A blast cabinet's removable work floor needs a support along the flat rear wall, strong enough for an 80 kg part standing at that edge. Measured from the middle of the wall and up from the ground, M6 screws come through the wall at x 0 and ±470, all at z 905. The floor's underside must rest at z 920, 4.5 mm in front of the wall, and the side frames' flanges leave 1,160 mm between them. Grit rains past it all day, and the floor must be earthed through it. We need 3,000 a year.

This is a plain angle: 1.5 mm DC01, laser-cut and folded once on the brake. It is 1,156 mm long, which leaves 2 mm at each end between the side flanges.

The upright leg is about 33 mm high and lies flat on the wall, with three 6.6 mm holes 17 mm above its lower edge. The top leg reaches 20 mm inward. I fold it 98° rather than 90°, so that it falls away from the wall: the floor then bears 4.5 mm out, near the bend, and not at the tip, where the same weight would have over four times the lever. The slope is too slight to shed grit, which needs some 30° or more. Brush the ledge clean each time before the floor goes back, or grains will hold the floor off the bare metal and spoil its earth.

It is powder coated, with the ledge and screw seats masked so that floor and wall touch bare metal.

The model, in build123d:

```python
"""Rear ledge. Carries the work floor.

x runs along the wall from its middle, and y runs up from the ledge's lower edge, which is 888 above the ground.
z = 0 is the face that lies on the wall; the top leg reaches toward -z.
"""

from math import cos, radians, sin, tan
from build123d import *

WIDTH, DEPTH = 1220, 600
SIDE_X, WALL_Y = WIDTH / 2, DEPTH / 2
WAIST_Z, ROOF_Z = 888, 1490
SHEET = 1.5  # inside bend radii are one thickness throughout
SIDE_FLANGE = 30
WAIST_BOLT_Z, BOLT_INSET = 905, 17
LINER = 1  # the sheet of chutes, baffle and vent hoods
REAR_BOLT_Z, ROOF_BOLT_Y, CORNER_BOLT_Z = (1085, 1270, 1455), (70, 165, 260), 1252
ROOF_LIP_BOLT_X = (100, 300, 500)
ROOF_LIP_BOLT_DROP = 15
M6_HOLE = 6.6
PAN_Z, LEDGE_Z = 318, 920
LEDGE, LEDGE_FALL, LEDGE_SEAT = 20, 8, 4.5  # the ledges fall inward, so that the floor bears close to the wall
HOPPER_SLOPE, HOPPER_LEAN = 50, 22.5  # front plate from level, side plates from upright
HOPPER_BOLT_OUT = 16
HOPPER_BOLT_Z, HOPPER_REAR_BOLT_Z = [360 + 112 * k for k in range(5)], (350, 500)
PAN_BOLT_X = (-305, -155, 155, 305)
PAN_BOLT_UP = 13
DRAIN_Y = 240
CHUTE_SLOPE, CHUTE_Z, CHUTE_BOLT_Z, CHUTE_BOLT_Y = 40, 650, 665, (-40, 120)
CHUTE_EDGE_BOLT_Z = (390, 505, 620)
CHUTE_BOLT_IN = 21
CHUTE_FOOT_BOLT_X = 99
VENT_HOOD_AT, VENT_HOOD_TURN, VENT_HOOD_BOLTS = (-462, -128), 17.5, 146
REAR_VENT_AT = (-250, 1186)
LEG_SHEET = 2
LEG_BOLTS = (BOLT_INSET + LEG_SHEET, 142)  # from the leg's corner
LEG_SLOT_Z = 808
BRACE_Z, BRACE_BOLT, BRACKET_BOLTS = 657, 80, (38, 105)
LID_Y = -306.5
LID_Z = 1270
LID_SLOPE = 36
PIANO = dict(length=1216, width=14, sheet=1, radius=3, knuckles=39)
PIANO_BOLT_Y = 19
PIANO_BOLT_X = (-540, -270, 0, 270, 540)
STRUT_BRACKET_SHEET = 3
DOOR_BOTTOM = 922
DOOR_TOP = 1458
HINGE_Y, DOOR_HINGE = 272, dict(length=450, width=25, sheet=1.5, radius=4.5, knuckles=17)
STOP_X = 590
STOP_SHEET = 2
STOP_HOLES = (25, 130)
STRIKE_SHEET = 3
STRIKE_BOLT_X = 570
STRIKE_Z = (1077, 1154)
HATCH_BOLT_X = (-50, 0, 50)
BRACKET_SHEET = 3
FLIP = Rot(180, 0, 0)


def sind(angle):
    return sin(radians(angle))


def cosd(angle):
    return cos(radians(angle))


def tand(angle):
    return tan(radians(angle))


def frame(origin, x, z):
    return Location(Plane(origin, x_dir=x, z_dir=z))


def spot(place, x=0, y=0, z=0):
    """A point of a placed piece, in the product."""
    return (place * Pos(x, y, z)).position


def way(place, x=0, y=0, z=1):
    """A direction of a placed piece, in the product."""
    return spot(place, x, y, z) - spot(place)


def left(place):
    """The place on the left side that answers to one on the right."""
    o, x, z = spot(place), way(place, 1, 0, 0), way(place)
    return frame((-o.X, o.Y, o.Z), (x.X, -x.Y, -x.Z), (-z.X, z.Y, z.Z))


def both(places):
    return [*places, *map(left, places)]


def contour(corners):
    """A closed wire through corners (x, y) or (x, y, radius)."""
    points, runs = [Vector(c[0], c[1]) for c in corners], []
    for k, (corner, point) in enumerate(zip(corners, points)):
        back, on = (points[k - 1] - point).normalized(), (points[(k + 1) % len(points)] - point).normalized()
        radius, half = corner[2] if len(corner) > 2 else 0, back.get_angle(on) / 2
        crown = point + (back + on).normalized() * (radius / sind(half) - radius) if radius else None
        runs.append((point + back * (radius / tand(half)), crown, point + on * (radius / tand(half))))
    edges = []
    for k, (start, crown, end) in enumerate(runs):
        if (start - runs[k - 1][2]).length > 1e-5:
            edges.append(Edge.make_line(runs[k - 1][2], start))
        if crown is not None:
            edges.append(Edge.make_three_point_arc(start, crown, end))
    return Wire(edges)


def inset(corners, by):
    """A counter-clockwise outline with its edges moved inward, all alike or each by its own amount; radii stay concentric."""
    amounts = by if isinstance(by, (list, tuple)) else [by] * len(corners)
    points, moved = [Vector(c[0], c[1]) for c in corners], []
    for k, point in enumerate(points):
        a, b = (point - points[k - 1]).normalized(), (points[(k + 1) % len(points)] - point).normalized()
        point = point + (b * amounts[k - 1] - a * amounts[k]) / a.cross(b).Z
        moved.append((point.X, point.Y, *(r - min(amounts[k - 1], amounts[k]) for r in corners[k][2:])))
    return moved


def oblong(width, height, radius=0, at=(0, 0)):
    return [(at[0] + a * width / 2, at[1] + b * height / 2, *([radius] if radius else [])) for a, b in ((-1, -1), (1, -1), (1, 1), (-1, 1))]


def pad(corners, start, end, at=Location(), mode=Mode.ADD, taper=0):
    """Extrudes an outline between two heights."""
    with BuildSketch(Plane(at).offset(start)) as sketch:
        add(Face(contour(corners)))
    return extrude(sketch.sketch, amount=abs(end - start), dir=way(at) * (end - start), taper=taper, mode=mode)


def boss(diameter, start, end, *places, mode=Mode.ADD):
    with Locations(*[place * Pos(0, 0, (start + end) / 2) for place in places or [Location()]]):
        Cylinder(diameter / 2, abs(end - start), mode=mode)


def bore(diameter, start, end, *places):
    boss(diameter, start, end, *places, mode=Mode.SUBTRACT)


def strip(path, sheet, radius=None):
    """The section of a folded sheet that lies on the left of a path."""
    points = [Vector(*point) for point in path]
    runs = [(b - a).normalized() for a, b in zip(points, points[1:])]
    near, far, inner = [], [], radius or sheet
    for point, a, b in zip(points, [runs[0], *runs], [*runs, runs[-1]]):
        turn, other = a.cross(b).Z, point + Vector(-a.Y - b.Y, a.X + b.X) * (sheet / (1 + a.dot(b)))
        radii = (0, 0) if abs(turn) < 1e-6 else (inner + sheet, inner) if turn > 0 else (inner, inner + sheet)
        near.append((point.X, point.Y, radii[0]))
        far.append((other.X, other.Y, radii[1]))
    return near + far[::-1]


def setback(angle, sheet):
    return (2 if angle > 0 else 1) * sheet * tand(abs(angle) / 2)


def panel(corners, sheet, flanges):
    """A sheet under z = 0 with edge flanges: {edge: ([(angle, length), ...], trim at its start, trim at its end)}. A positive angle folds down."""
    backs = [setback(flanges[k][0][0][0], sheet) if k in flanges else 0 for k in range(len(corners))]
    base = inset(corners, backs)
    pad(base, -sheet, 0)
    for k, (legs, trim_start, trim_end) in flanges.items():
        a, b = Vector(*base[k][:2]), Vector(*base[(k + 1) % len(base)][:2])
        path, heading = [(0, 0), (backs[k], 0)], 0
        for angle, length in legs:
            heading += angle
            path.append((path[-1][0] + length * cosd(heading), path[-1][1] + length * sind(heading)))
        pad(strip(path, sheet), trim_start, (b - a).length - trim_end, frame(a, (b - a).cross(Vector(0, 0, 1)), b - a))


def bolt_holes(place, table, *groups, diameter=M6_HOLE):
    """The holes of the named rows of fasteners, in a piece that stands at place."""
    rows = [fastener for group in groups for fastener in table[group]]
    bore(diameter, -max(grip for _, grip in rows) - 1, 1, *[place.inverse() * head for head, _ in rows])


def row(places, grip):
    return [(place, grip) for place in places]


INNER_X, INNER_Y = SIDE_X - SHEET, WALL_Y - SHEET


def hopper_x(z, inside=0):
    """The hopper's side at a height, so far inside its outer face."""
    return INNER_X - (WAIST_Z - z) * tand(HOPPER_LEAN) - inside / cosd(HOPPER_LEAN)


def chute_x(z):
    """The chute's underside at a height."""
    return hopper_x(CHUTE_Z, SHEET) - (CHUTE_Z - z) / tand(CHUTE_SLOPE)


HOPPER_LIP, LEDGE_FOLD, PANEL_HALF = LEDGE_Z - WAIST_Z + LEDGE_SEAT * tand(LEDGE_FALL), (90 + LEDGE_FALL, LEDGE), SIDE_X - LEG_SHEET
FRONT = frame((0, -WALL_Y, WAIST_Z), (1, 0, 0), (0, -1, 0))
REAR = frame((0, WALL_Y, WAIST_Z), (-1, 0, 0), (0, 1, 0))
SIDE = frame((SIDE_X, 0, WAIST_Z), (0, 1, 0), (1, 0, 0))
HOPPER_FRONT = frame((0, -INNER_Y, WAIST_Z), (1, 0, 0), (0, -sind(HOPPER_SLOPE), -cosd(HOPPER_SLOPE)))
REAR_LEDGE = REAR * Pos(0, 0, -SHEET)
HOPPER_SIDE = frame((INNER_X, 0, WAIST_Z), (0, 1, 0), (cosd(HOPPER_LEAN), 0, -sind(HOPPER_LEAN)))
PAN = Pos(0, DRAIN_Y, PAN_Z) * FLIP
VENT = HOPPER_FRONT * Pos(*VENT_HOOD_AT) * Rot(0, 0, VENT_HOOD_TURN)


def on_front(x, z, out=0):
    return FRONT * Pos(x, z - WAIST_Z, out)


def on_rear(x, z, out=0):
    return REAR * Pos(-x, z - WAIST_Z, out)


def on_side(y, z, out=0):
    return SIDE * Pos(y, z - WAIST_Z, out)


def on_hopper_front(x, z):
    return HOPPER_FRONT * Pos(x, (z - WAIST_Z) / sind(HOPPER_SLOPE))


def on_hopper_side(y, z):
    return HOPPER_SIDE * Pos(y, (z - WAIST_Z) / cosd(HOPPER_LEAN))


LEG_X, LEG_Y = SIDE_X + LEG_SHEET, WALL_Y + LEG_SHEET
REAR_VENT = on_rear(*REAR_VENT_AT)
LID = Pos(0, LID_Y, LID_Z) * Rot(LID_SLOPE, 0, 0)
PIANO_RISE = PIANO["radius"] - PIANO["sheet"] - SHEET
PIANO_S = (ROOF_Z + PIANO["radius"] - LID_Z - PIANO_RISE * cosd(LID_SLOPE)) / sind(LID_SLOPE)
LID_AXIS = Pos(spot(LID, 0, PIANO_S, PIANO_RISE))
DOOR_AXIS = Pos(SIDE_X + DOOR_HINGE["radius"], HINGE_Y, (DOOR_BOTTOM + DOOR_TOP) / 2)
M6 = {
    "hopper front": row(both([on_hopper_front(hopper_x(z) + HOPPER_BOLT_OUT, z) for z in HOPPER_BOLT_Z]), 2 * SHEET),
    "hopper rear": row(both([on_rear(hopper_x(z) + HOPPER_BOLT_OUT, z) for z in HOPPER_REAR_BOLT_Z]), 2 * SHEET),
    "rear legs": row(both([on_rear(hopper_x(z) + HOPPER_BOLT_OUT, z, LEG_SHEET) for z in (BRACE_Z, LEG_SLOT_Z)]), LEG_SHEET + 2 * SHEET),
    "pan front": row([on_hopper_front(x, PAN_Z + PAN_BOLT_UP * sind(HOPPER_SLOPE)) for x in PAN_BOLT_X], 2 * SHEET),
    "pan rear": row([on_rear(x, PAN_Z + PAN_BOLT_UP) for x in PAN_BOLT_X], 2 * SHEET),
    "pan ends": row(both([on_hopper_side(DRAIN_Y, PAN_Z + PAN_BOLT_UP)]), 2 * SHEET),
    "hatch hinge": row([on_rear(x, PAN_Z + PAN_BOLT_UP, SHEET) for x in HATCH_BOLT_X], 3 * SHEET),
    "chutes": row(both([on_hopper_side(y, CHUTE_BOLT_Z) for y in CHUTE_BOLT_Y]), SHEET + LINER),
    "chute rear": row(both([on_rear(chute_x(z) - CHUTE_BOLT_IN, z) for z in CHUTE_EDGE_BOLT_Z]), SHEET + LINER),
    "chute feet": row(both([PAN * Pos(CHUTE_FOOT_BOLT_X, 0)]), SHEET + LINER),
    **{name: row([vent * Pos(*at) for at in oblong(VENT_HOOD_BOLTS, VENT_HOOD_BOLTS)], SHEET + LINER) for name, vent in (("vent hood", VENT), ("rear vent hood", REAR_VENT))},
    "waist": row([on_front(0, WAIST_BOLT_Z), on_rear(0, WAIST_BOLT_Z), *both([on_side(0, WAIST_BOLT_Z)])], 2 * SHEET),
    "corners": row(both([on_rear(SIDE_X - BOLT_INSET, z) for z in REAR_BOLT_Z]), 2 * SHEET),
    "legs": row(both([*[wall(LEG_X - at, WAIST_BOLT_Z, LEG_SHEET) for wall in (on_front, on_rear) for at in LEG_BOLTS],
                      *[on_side(end * (LEG_Y - at), WAIST_BOLT_Z, LEG_SHEET) for end in (-1, 1) for at in LEG_BOLTS]]), LEG_SHEET + 2 * SHEET),
    "braces": row(both([on_side(end * (LEG_Y - BRACE_BOLT), BRACE_Z, LEG_SHEET) for end in (-1, 1)]), 2 * LEG_SHEET),
    "bracket": row([on_front(at - LEG_X, BRACE_Z, LEG_SHEET) for at in BRACKET_BOLTS], LEG_SHEET + BRACKET_SHEET),
    "roof": row(both([Pos(SIDE_X - BOLT_INSET, ROOF_BOLT_Y[2], ROOF_Z)]), 2 * SHEET),
    "roof lip": row(both([on_rear(x, ROOF_Z - ROOF_LIP_BOLT_DROP, SHEET) for x in ROOF_LIP_BOLT_X]), 2 * SHEET),
    "lid hinge": row([LID_AXIS * Pos(x, PIANO_BOLT_Y, PIANO["sheet"] - PIANO["radius"]) for x in PIANO_BOLT_X], PIANO["sheet"] + SHEET),
    "strikes": row(both([on_front(STRIKE_BOLT_X, z, STRIKE_SHEET) for z in STRIKE_Z]), STRIKE_SHEET + 2 * SHEET),
    "door stops": row(both([on_rear(STOP_X - at, spot(DOOR_AXIS).Z, -SHEET) * FLIP for at in STOP_HOLES]), STOP_SHEET + SHEET),
    "strut brackets": row(both([Pos(SIDE_X - BOLT_INSET, y, ROOF_Z) for y in ROOF_BOLT_Y[:2]]), 2 * SHEET + STRUT_BRACKET_SHEET),
    "front corners": row(both([on_front(SIDE_X - BOLT_INSET, CORNER_BOLT_Z)]), 2 * SHEET),
}

with BuildPart() as ledge:
    panel(oblong(2 * (PANEL_HALF - SIDE_FLANGE), HOPPER_LIP, at=(0, HOPPER_LIP / 2)), SHEET, {2: ([LEDGE_FOLD], 0, 0)})
    bolt_holes(REAR_LEDGE, M6, "waist", "legs")

result = ledge.part
```
